The crankshaft of a scroll vacuum pump carries an orbiting scroll, balanced by two weights. This is the one behind the motor's rotor. Lengths count from the rotor's rear face, radii from the shaft's axis.
- Supply 1,350 g mm of imbalance toward the crank's side, at up to 3,000 rpm.
- Slide onto a shaft seat of 23.96 mm. A 6 mm wide key on the crank's side stands 2.5 mm proud and reaches 9 mm behind the rotor.
- Pass on the clamping force of a locknut squarely to the rotor. The seat ends at 10.4 mm. The M20 thread runs from 12.4 to 19.4 mm, and the 6 mm thick nut must lie within 19.4.
- The rotor's magnets begin at radius 41.7 mm; do not draw off their flux.
- The winding's end turns begin at radius 50 mm.
- We need 3,000 a year.

The weight has to give a set moment in a short length between rotor and nut. A half disc of radius 31 on the crank's side does that, with a hub of radius 19 that closes the ring round the bore. The hub is symmetrical and adds nothing, so the moment is 2/3 x (31³ - 19³) x 11.4 x 0.00785 = 1,370 g mm. The keyway takes away about 20.

At radius 31 the steel stays more than 10 mm inside the magnets, so it does not bridge them. The length of 11.4 carries the nut past the end of the seat and keeps it on its thread.

The outline is laser cut from S235 plate, which needs no tool at 3,000 a year. The bore is reamed to 24 and the keyway broached, 0.3 clear above the key. Both faces are ground: they carry the nut's clamping force, and 0.1 mm of thickness is worth 12 g mm.

The model, in OpenSCAD:

```openscad
// Rear weight.

$fn = 96;

WEIGHT_T = 11.4;
WEIGHT_R = 31;
WEIGHT_HUB = 19;
WEIGHT_FILLET = 2;
SHAFT_D = 24;
KEY_W = 6;
KEY_RISE = 2.8;

eps = 0.01;

module keyed_bore(d, length) {
    translate([0, 0, -eps]) {
        cylinder(d = d, h = length + 2 * eps);
        translate([0, -KEY_W / 2, 0])
            cube([d / 2 + KEY_RISE, KEY_W, length + 2 * eps]);
    }
}

module half_disc(radius) {
    difference() {
        circle(radius);
        translate([-2 * radius, -1.5 * radius])
            square([2 * radius, 3 * radius]);
    }
}

module weight_outline(radius) {
    // outer corners at the rim
    offset(r = WEIGHT_FILLET) offset(delta = -WEIGHT_FILLET)
        // inner corners at the hub
        offset(r = -WEIGHT_FILLET) offset(delta = WEIGHT_FILLET)
            union() {
                half_disc(radius);
                circle(WEIGHT_HUB);
            }
}

difference() {
    linear_extrude(WEIGHT_T) weight_outline(WEIGHT_R);
    keyed_bore(SHAFT_D, WEIGHT_T);
}
```
